Job: centre the top of a suspension spring and carry the stop that ends the wheel's upward travel. Datum is the underside of a steel deck. A 12 mm rod runs down from it on the same axis. The spring is 30 mm outside with 2.2 mm wire. It pushes up with 43 N, and its top coil should sit about 2 mm below the deck. A rubber ring, 18 outside, 13 inside and 4 thick, is bonded to this part's lower end; the ring's lower face must lie 87 mm below the deck. The coils move along the part and must not rub on it. If one drive wheel ever took half the laden robot, the ring would pass on at most 167 N. Indoors, with some damp. Quantity: 600 a year, four to a robot.

The spring already pushes upward, so it can hold this part against the deck and no screw is needed. One piece does both jobs: a flange for the spring, and a long sleeve for the rubber ring. I sinter it from PA12, which needs no tool and won't scratch the rod.

The flange is 30 mm across and 2 thick, as wide as the spring. Below it a 25 mm spigot centres the top coil with 0.3 mm of play all round, then tapers so that the coils find it. From there the sleeve is 18 mm in diameter, like the ring, and clears the coils by 3.8 mm. It is 83 mm long; the ring makes up the 87.

The bore is 12.6 mm, for free play on the rod. That leaves a 2.7 mm wall with 130 mm² of section, so 167 N gives 1.3 MPa, and the rod inside keeps the sleeve from buckling.

The model, in CadQuery:

```python
"""Stop sleeve, drawn upside down: z runs down from the middle deck's underside. It centres the spring's top, and carries the upper stop."""

import cadquery as cq

SLIP = 0.3  # play of printed and formed pieces that slide together
CHASSIS_Z = 70
CHASSIS_T = 10
FLOOR = CHASSIS_Z + CHASSIS_T
PILLAR_L = 190
MIDDLE_Z = FLOOR + PILLAR_L
BUMP = 8
DROOP = 12
ROD_D = 12
BUSH_L = 30
BUSH_SPACER = (20, 14, 6)
BUSH_SHOULDER = 3
SEAT_T, SEAT_PILOT, SEAT_SPIGOT = 2, 3, 5  # flange, pilot and spigot of a spring's seat; this part has the flange and the spigot, and only the seat at the spring's foot has the pilot
BUSH_STACK = 2 * BUSH_L + BUSH_SPACER[2]
STOP_D = 18
STOP_T = 4
YOKE_Z, YOKE_H = FLOOR + STOP_T + DROOP, BUSH_SHOULDER + BUSH_STACK + SEAT_PILOT
SPRING_Z = YOKE_Z + YOKE_H + SEAT_T
UPPER_STOP_Z = SPRING_Z + SEAT_SPIGOT + BUMP
SPRING_D = 30
SPRING_WIRE = 2.2


def turned(*profile):
    """A round piece from its half section: radius, height."""
    return cq.Workplane("XZ").polyline(profile).close().revolve(360, (0, 0, 0), (0, 1, 0))


SPIGOT_R = SPRING_D / 2 - SPRING_WIRE - SLIP
SEAT_RIM = ((SPRING_D / 2, 0), (SPRING_D / 2, SEAT_T), (SPIGOT_R, SEAT_T), (SPIGOT_R, SEAT_T + SPRING_WIRE), (SPIGOT_R - 1, SEAT_T + SEAT_SPIGOT))

bore, length = ROD_D / 2 + SLIP, MIDDLE_Z - UPPER_STOP_Z - STOP_T

result = turned((bore, 0), *SEAT_RIM, (STOP_D / 2, SEAT_T + SEAT_SPIGOT), (STOP_D / 2, length), (bore + 0.3, length), (bore, length - 0.3))
```
